Housing of an air gripper for a robot wrist, so light. Jaws slide at -90°, 30° and 150°. Millimetres; heights from the mounting face.
- Adapter: M6 cap screws from above, 87 circle, at -30°, 90°, 210°; 4 mm dowels at x ±46.
- Piston: 63 bore, 8 bar; seal travels from 16 to 29.
- Rod bush: 23.04, pressed in from below, flange against 31.5.
- Wedge: arms 14 wide, radius 29, sinking to 37.
- Jaw feet: 24.92 × 13.95, soles at 43, greased from 6 mm nipples.
- Plates at 57: M4 screws 22.5 and 41.5 along each jaw, 17 beside it; 4 mm dowels at 32; 8 mm springs at radius 25.5.
- Bottom cover: flange 83.8 × 4.9, spigot 64.9 up to 9.5; M4 screws at radius 36.5, ±15° from jaws; air holes at (±15, 34).
- M5 ports; purge; T-slot switches (5.2/6.5) at -120°, -60°.
- Label 28 × 9.5.
- 500 yearly.

It has to be light, hold 8 bar and carry sliding steel, so I take 7075-T6 bar, turned and milled, then hard anodised. Each coated face grows 0.015 mm, which turns the 25 mm slots into 24.97 mm and leaves the feet 0.05 mm of play. The reamed holes, the bush's seat and the threads must be plugged before the bath: coated, the 4 mm H7 holes would close to 3.97 mm and refuse their dowels, and the bush's grip would rise from 0.04 to 0.07 mm.

The mounting bolts shape the outside. Their 10.5 mm counterbores reach in to a radius of 38.25 mm, so I scallop the wall to 37.5 mm above an 18 mm flange. That gives a straight way for the key and leaves 6 mm around the bore.

A 5 mm wall parts the cylinder from the wedge's chamber and holds the bush. The cylinder's mouth steps out to 65 mm up to a height of 10.6 mm. Opening air enters there, below the seal's travel, so the seal never crosses an edge. Closing air enters at the roof. Each M5 supply port meets a 3 mm riser that also opens into the cover's recess.

One flat of that recess is 1 mm nearer the centre, which keys the cover.

CAD program (CadQuery, mm):

```python
"""Body."""

import math
import cadquery as cq

JAWS = 3
PITCH = 360 / JAWS
FRONT = -90
JAW_ANGLES = [FRONT + k * PITCH for k in range(JAWS)]
BAY_ANGLES = [a + PITCH / 2 for a in JAW_ANGLES]
DRILL_POINT, JIG_DRILL_POINT = 140, 118
LEAD = 0.3
THREAD_PITCH = {3: 0.5, 4: 0.7, 5: 0.8, 6: 1}
CLEARANCE_HOLE = {3: 3.4, 4: 4.5, 6: 6.6}
PIN_GRIP = 0.02  # a pressed pin's hole is reamed so much under size
REAM_STOCK = 0.2
RUN_OUT = 3  # pitches of core hole under a blind thread
BASE_D = 100
BODY_H = 57
BODY_EDGE = 0.5
FLANGE_H = 18
FLANGE_FILLET = 3
LEDGE_EDGE, LEDGE_ARC = 0.4, 50
LOBE_W = 46
LOBE_FLAT = 30
FLAT_R = math.sqrt(BASE_D**2 - LOBE_FLAT**2) / 2
BAY_R = 37.5
BAY_BLEND = 20
SLOT_W = 25
SLOT_DEPTH = 14
SLOT_Z = BODY_H - SLOT_DEPTH
MOUNT_PCD = 87
MOUNT_M = 6
MOUNT_SINK_D = 10.5
MOUNT_SINK = 7
LOCATE_PITCH = 92
LOCATE_D = 4  # H7
LOCATE_DEPTH = 7
SWITCH_ANGLES = [FRONT - 30, FRONT + 30]
SWITCH_W = 5.2
SWITCH_FLOOR_R = 37.5
SWITCH_TOP = 49.5
SWITCH_MOUTH = 1.5
SWITCH_T_W = 6.5
SWITCH_T_DEPTH = 3.2
SWITCH_T_TOP = 42
LABEL_Z = 18
LABEL_RECESS_L, LABEL_RECESS_W = 28.5, 10
LABEL_RECESS_DEPTH = 1.2
NIPPLE_Z = 38
NIPPLE_D, NIPPLE_LEAD = 6, 0.4
NIPPLE_L = 6
GREASE_WAY_D, GREASE_R = 2, 34
GREASE_WAY_L = FLAT_R - GREASE_R + GREASE_WAY_D / 4
GREASE_RISER_L = SLOT_Z - NIPPLE_Z + GREASE_WAY_D / 4
RECESS_DEPTH = 5
BORE_D = 63  # honed
BORE_LEAD_L = 2
STEP_D, STEP_TOP = 65, 10.6
STEP_LEAD_L, STEP_LEAD = 1.4, 0.7
HONE_RELIEF_D, HONE_RELIEF_H = 63.5, 1.5
STROKE = 9.6
PISTON_Z = RECESS_DEPTH
PISTON_HUB_H = 6.5
PISTON_RIM_H = 9.5
PISTON_H = PISTON_HUB_H + PISTON_RIM_H
HEAD_ROOM = 0.9  # over the open piston
ROOF_Z = PISTON_Z + PISTON_H + STROKE + HEAD_ROOM
WALL_T = 5
CHAMBER_Z = ROOF_Z + WALL_T
CHAMBER_W, CHAMBER_R, CHAMBER_CORNER, CHAMBER_HUB_D = 16, 31.5, 5.5, 25
BUSH_SEAT_D = 23
PORT_M = 5
PORT_THREAD = 6
PURGE_Z = 48.5
PURGE_ANGLE = BAY_ANGLES[2]
PURGE_LEAD = 0.6
AIR_WAY_D = 3
PORT_X, PORT_Y, PORT_Z = 15, 45.5, FLANGE_H / 2
PORT_FACE_D = 15  # seats a push-in fitting for 6 mm tube, 12 across flats
RISER_Y = 34
PORT_WAY_L = PORT_Y - RISER_Y + AIR_WAY_D / 4
PURGE_WAY_L = BAY_R - SLOT_W / 2
GALLERY_D, GALLERY_H, GALLERY_R = 22, 2, 26.5
FEEDS = {"opening": (-PORT_X, STEP_TOP), "closing": (PORT_X, ROOF_Z)}  # x of port and riser, top of the gallery
RECESS_D, RECESS_FLAT_R, RECESS_CORNER = 84, 39, 8
RECESS_KEY_R = 38  # one flat lies nearer, so that the cover goes in one way only
BOTTOM_SCREW_M = 4
BOTTOM_SCREW_THREAD = 8.5
BOTTOM_SCREW_R, BOTTOM_SCREW_SPREAD = 36.5, 15
BOTTOM_SCREW_ANGLES = [a + side * BOTTOM_SCREW_SPREAD for a in JAW_ANGLES for side in (-1, 1)]
PLATE_SCREW_M = 4
PLATE_SCREW_THREAD = 10.5
PLATE_SCREW_RS = (22.5, 41.5)
PLATE_ROW = 17
DOWEL_R = sum(PLATE_SCREW_RS) / 2
DOWEL_D = 4
DOWEL_DEPTH = 1.5 * DOWEL_D
STAR_R = 25.5  # spring seats for the optional pressing star
STAR_D = 8.5
STAR_DEPTH = 5


def polar(r, angle, across=0):
    """The point r along the ray at that angle, and so far to its left."""
    c, s = math.cos(math.radians(angle)), math.sin(math.radians(angle))
    return r * c - across * s, r * s + across * c


def radial(r, angle, z):
    """A plane that faces outward along the ray at that angle, with its y upward."""
    return cq.Plane(origin=(*polar(r, angle), z), xDir=(*polar(0, angle, 1), 0), normal=(*polar(1, angle), 0))


def placed(tool, locations):
    """Copies of a tool at those locations."""
    return cq.Workplane().newObject([tool.val().moved(location) for location in locations])


def around(tool, angles):
    """Copies of a tool, turned about z to those angles."""
    return placed(tool, [cq.Location((0, 0, 0), (0, 0, 1), a) for a in angles])


def from_above(tool, points, z):
    """Copies of a hole that go down from z."""
    return placed(tool, [cq.Location((x, y, z)) for x, y in points])


def from_below(tool, points, z):
    """Copies of a hole that go up from z."""
    return placed(tool, [cq.Location((x, y, z), (1, 0, 0), 180) for x, y in points])


def gallery_angle(x):
    """The ray from the centre line to the air riser at x."""
    return math.degrees(math.atan2(RISER_Y, x))


def riser_length(gallery_top):
    """From the floor of the cover's recess into a gallery."""
    return gallery_top - GALLERY_H / 4 - RECESS_DEPTH


def turned(outline, arc=360):
    """A solid of revolution about z, from its (radius, z) corners."""
    return cq.Workplane("XZ").polyline(outline).close().revolve(arc, (0, 0, 0), (0, 1, 0))


def point_length(d, point=DRILL_POINT):
    return d / 2 / math.tan(math.radians(point / 2))


def hole(*steps, lead=0, point=DRILL_POINT):
    """A stepped hole down from z = 0: (diameter, depth) for each step, with a 90 degree lead-in and the drill's point."""
    r = steps[0][0] / 2
    outline, z = [(0, 0), (r + lead, 0)], -lead
    for d, depth in steps:
        outline += [p for p in ((d / 2, z), (d / 2, -depth)) if p != outline[-1]]
        z = -depth
    return turned(outline + [(0, z - point_length(steps[-1][0], point))])


def tapped(m, depth):
    """The two steps of a blind metric thread."""
    return (m, depth), (m - THREAD_PITCH[m], depth + RUN_OUT * THREAD_PITCH[m])


def reamed(d, depth, under=0):
    """The two steps of a blind reamed hole."""
    return (d - under, depth), (d - REAM_STOCK, depth + 0.6)


def bay_corner(wall_r, lobe_w):
    """Half the length of a bay's straight wall, to where it meets the side of a lobe."""
    half = math.radians(PITCH / 2)
    return (wall_r * math.sin(half) - lobe_w / 2) / math.cos(half)


def rows(radii, angles):
    """Places in the two rows of holes beside each jaw."""
    return [polar(r, a, side * PLATE_ROW) for a in angles for side in (-1, 1) for r in radii]


def make_bay_cutter():
    """The scallop between two lobes, open toward +x."""
    near, far = bay_corner(BAY_R, LOBE_W), bay_corner(BASE_D, LOBE_W)
    return (
        cq.Workplane("XY", origin=(0, 0, FLANGE_H))
        .polyline([(BAY_R, near), (BAY_R, -near), (BASE_D, -far), (BASE_D, far)])
        .close()
        .extrude(BODY_H)
        .edges("|Z")
        .edges("<X")
        .fillet(BAY_BLEND)
        .faces("<Z")
        .edges("not >X")
        .fillet(FLANGE_FILLET)
    )


def make_cover_recess():
    """The room for the bottom cover's flange, cut back at the mounting bolts."""
    r = RECESS_D / 2
    flats = []
    for angle, flat_r in zip(BAY_ANGLES, (RECESS_KEY_R, RECESS_FLAT_R, RECESS_FLAT_R)):
        half = math.sqrt(r**2 - flat_r**2)
        flats.append((polar(flat_r, angle, -half), polar(flat_r, angle, half)))
    outline = cq.Workplane("XY").moveTo(*flats[0][0])
    for k, angle in enumerate(BAY_ANGLES):
        outline = outline.lineTo(*flats[k][1]).threePointArc(polar(r, angle + PITCH / 2), flats[(k + 1) % JAWS][0])
    return outline.close().extrude(RECESS_DEPTH).edges("|Z").fillet(RECESS_CORNER)


base, step, bore, seat = BASE_D / 2, STEP_D / 2, BORE_D / 2, BUSH_SEAT_D / 2

# Three lobes on a round flange
body = cq.Workplane("XY").circle(base).extrude(BODY_H).faces("<Z").edges().chamfer(BODY_EDGE)
flat = cq.Workplane("XY").box(BASE_D, BASE_D, BODY_H, centered=(False, True, False)).translate((FLAT_R, 0, 0))
body = body.cut(around(flat, JAW_ANGLES))
body = body.cut(around(make_bay_cutter(), BAY_ANGLES))
ledge = turned([(base + LEDGE_EDGE, FLANGE_H - 2 * LEDGE_EDGE), (base + LEDGE_EDGE, FLANGE_H), (base - LEDGE_EDGE, FLANGE_H)], LEDGE_ARC)
body = body.cut(around(ledge, [a - LEDGE_ARC / 2 for a in BAY_ANGLES]))

# Jaw slots
slot = cq.Workplane("XY").box(base, SLOT_W, SLOT_DEPTH, centered=(False, True, False)).translate((0, 0, SLOT_Z))
body = body.cut(around(slot, JAW_ANGLES))
body = body.faces(">Z").edges().chamfer(BODY_EDGE)

# The pocket that the wedge sinks into
chamber = (
    cq.Workplane("XY")
    .box(CHAMBER_R, CHAMBER_W, SLOT_Z - CHAMBER_Z, centered=(False, True, False))
    .edges("|Z")
    .fillet(CHAMBER_CORNER)
    .translate((0, 0, CHAMBER_Z))
)
body = body.cut(around(chamber, JAW_ANGLES))
body = body.cut(cq.Workplane("XY", origin=(0, 0, CHAMBER_Z)).circle(CHAMBER_HUB_D / 2).extrude(SLOT_Z - CHAMBER_Z))

# Cover recess, stepped cylinder with a run-out for the hone, and the rod bush's seat
body = body.cut(make_cover_recess())
body = body.newObject(body.faces("<Z").val().innerWires()).edges().chamfer(LEAD)
body = body.cut(turned([(0, RECESS_DEPTH), (step + STEP_LEAD, RECESS_DEPTH), (step, RECESS_DEPTH + STEP_LEAD_L), (step, STEP_TOP), (bore, STEP_TOP + BORE_LEAD_L), (bore, ROOF_Z),
                        (seat + LEAD, ROOF_Z), (seat, ROOF_Z + LEAD), (seat, CHAMBER_Z), (0, CHAMBER_Z)]))
body = body.cut(cq.Workplane("XY", origin=(0, 0, ROOF_Z)).circle(HONE_RELIEF_D / 2).extrude(-HONE_RELIEF_H))

# Holes from above
plate_screw = hole(*tapped(PLATE_SCREW_M, PLATE_SCREW_THREAD), lead=LEAD)
body = body.cut(from_above(plate_screw, rows(PLATE_SCREW_RS, JAW_ANGLES), BODY_H))
dowel = hole(*reamed(DOWEL_D, DOWEL_DEPTH, PIN_GRIP), lead=LEAD)
body = body.cut(from_above(dowel, rows([DOWEL_R], JAW_ANGLES), BODY_H))
star = hole((STAR_D, STAR_DEPTH), point=180)
body = body.cut(from_above(star, [polar(STAR_R, a) for a in BAY_ANGLES], BODY_H))
mount = hole((MOUNT_SINK_D, BODY_H - FLANGE_H + MOUNT_SINK), (CLEARANCE_HOLE[MOUNT_M], BODY_H))
body = body.cut(from_above(mount, [polar(MOUNT_PCD / 2, a) for a in BAY_ANGLES], BODY_H))

# Holes from below
locate = hole(*reamed(LOCATE_D, LOCATE_DEPTH), lead=LEAD)
body = body.cut(from_below(locate, [(side * LOCATE_PITCH / 2, 0) for side in (-1, 1)], 0))
bottom_screw = hole(*tapped(BOTTOM_SCREW_M, BOTTOM_SCREW_THREAD), lead=LEAD)
body = body.cut(from_below(bottom_screw, [polar(BOTTOM_SCREW_R, a) for a in BOTTOM_SCREW_ANGLES], RECESS_DEPTH))

# Each port meets a riser, which ends in a gallery: opening air in the step under the piston, closing air at the roof
port = hole(*tapped(PORT_M, PORT_THREAD), (AIR_WAY_D, PORT_WAY_L), lead=LEAD)
for x, top in FEEDS.values():
    body = body.cut(cq.Workplane("XZ", origin=(x, PORT_Y, PORT_Z)).circle(PORT_FACE_D / 2).extrude(-(base - PORT_Y)))
    body = body.cut(placed(port, [cq.Location((x, PORT_Y, PORT_Z), (1, 0, 0), -90)]))
    body = body.cut(from_below(hole((AIR_WAY_D, riser_length(top))), [(x, RISER_Y)], RECESS_DEPTH))
    body = body.cut(cq.Workplane("XY", origin=(*polar(GALLERY_R, gallery_angle(x)), top)).circle(GALLERY_D / 2).extrude(-GALLERY_H))

# Purge port into the wedge chamber, and a grease way from each nipple to the floor of its slot
purge = [radial(BAY_R, PURGE_ANGLE, PURGE_Z).location]
body = body.cut(placed(hole(*tapped(PORT_M, PORT_THREAD), lead=PURGE_LEAD, point=JIG_DRILL_POINT), purge))
body = body.cut(placed(hole((AIR_WAY_D, PURGE_WAY_L)), purge))
nipples = [radial(FLAT_R, a, NIPPLE_Z).location for a in JAW_ANGLES]
body = body.cut(placed(hole(*reamed(NIPPLE_D, NIPPLE_L), lead=NIPPLE_LEAD, point=JIG_DRILL_POINT), nipples))
body = body.cut(placed(hole((GREASE_WAY_D, GREASE_WAY_L), point=JIG_DRILL_POINT), nipples))
body = body.cut(from_above(hole((GREASE_WAY_D, GREASE_RISER_L)), [polar(GREASE_R, a) for a in JAW_ANGLES], SLOT_Z))

# Label recess
body = body.cut(cq.Workplane(radial(FLAT_R, FRONT, LABEL_Z)).slot2D(LABEL_RECESS_L, LABEL_RECESS_W, 90).extrude(-LABEL_RECESS_DEPTH))

# Switch slots, each with a chamfer where it leaves the flange
for angle, side in zip(SWITCH_ANGLES, (-1, 1)):
    for width, top, depth in ((SWITCH_W, SWITCH_TOP, base - SWITCH_FLOOR_R), (SWITCH_T_W, SWITCH_T_TOP, SWITCH_T_DEPTH)):
        body = body.cut(cq.Workplane(radial(SWITCH_FLOOR_R, angle, 0)).slot2D(2 * top, width, 90).extrude(depth))
    mouth = [polar(r, angle, side * across) for r, across in
             ((base - SWITCH_MOUTH, SWITCH_W / 2), (base, SWITCH_W / 2), (base, SWITCH_W / 2 + SWITCH_MOUTH))]
    body = body.cut(cq.Workplane("XY").polyline(mouth).close().extrude(FLANGE_H))

result = body
```
